Forty of these are needed a year, four to a robot: each is the fixed half of a hand-posed friction joint at the end of a PVC pipe. With the friction face as datum, the pipe's end lies 3 mm behind it and is bored 21.6 mm across and 15 mm deep, while a socket of 25.1 or 26 mm surrounds the face. From the front a journal of 15.6 or 15.9 mm enters 13.5 mm, followed by an 8.4 mm stem; a spring 9.0 mm inside and 12.2 mm outside pushes on the bush's back, 17 mm behind the face, with 110 N, and draws the joint shut. At the shoulder a rubberised cork washer, 17 mm inside, 24 mm outside and 1 mm thick, lies between the friction face and the turning half; at the wrist the PA12 hand bears on the face itself. At the shoulder the joint must hold 0.3 N m and may see 24.5 N sideways, 33 mm in front of the face, when someone lifts the robot by an arm.

The bush is bonded into PVC pipe and must give a true bore and a square friction face. PVC rod on the lathe gives both, and solvent cement joins it. Face and bore are cut in the same set-up, so the joint drags evenly through a turn.

The flange is 24.4 mm across and 3 mm thick. It turns free inside the 25.1 mm socket, puts the friction at a large radius and stops the bush on the pipe's end. The body is 21.5 mm, which leaves 0.1 mm for cement, and ends 1 mm short of the bottom of its seat.

The bore is 16.0 mm and 14.5 mm deep, so the journal never bottoms and all the spring force reaches the friction face. The 2.5 mm floor carries the spring round a 9 mm hole for the stem. Bending there is about 110/(2π × 5.3) × 2.7 / (2.5²/6) = 9 MPa, modest for a load that never goes away. Small chamfers lead in journal and pipe.

The model, in OpenSCAD:

```openscad
// Pivot bush. Its flange's face, at z = 0, is the brake face; the spring stands on its floor.

$fn = 96;

lead_in = 0.5;
cement_gap = 0.1;
seat_d = 21.6;
bush_l = 17;
bush_flange_d = 24.4;
bush_flange_t = 3;
bush_floor = 2.5;
journal_d = 16;
stem_hole = 9;

body = (seat_d - cement_gap) / 2;
bore = journal_d / 2;
depth = bush_l - bush_floor;

module bush() {
    rotate_extrude()
        polygon([
            [bore + lead_in, 0],
            [bush_flange_d / 2, 0],
            [bush_flange_d / 2, bush_flange_t],
            [body, bush_flange_t],
            [body, bush_l - lead_in],
            [body - lead_in, bush_l],
            [stem_hole / 2, bush_l],
            [stem_hole / 2, depth],
            [bore, depth],
            [bore, lead_in]
        ]);
}

bush();
```
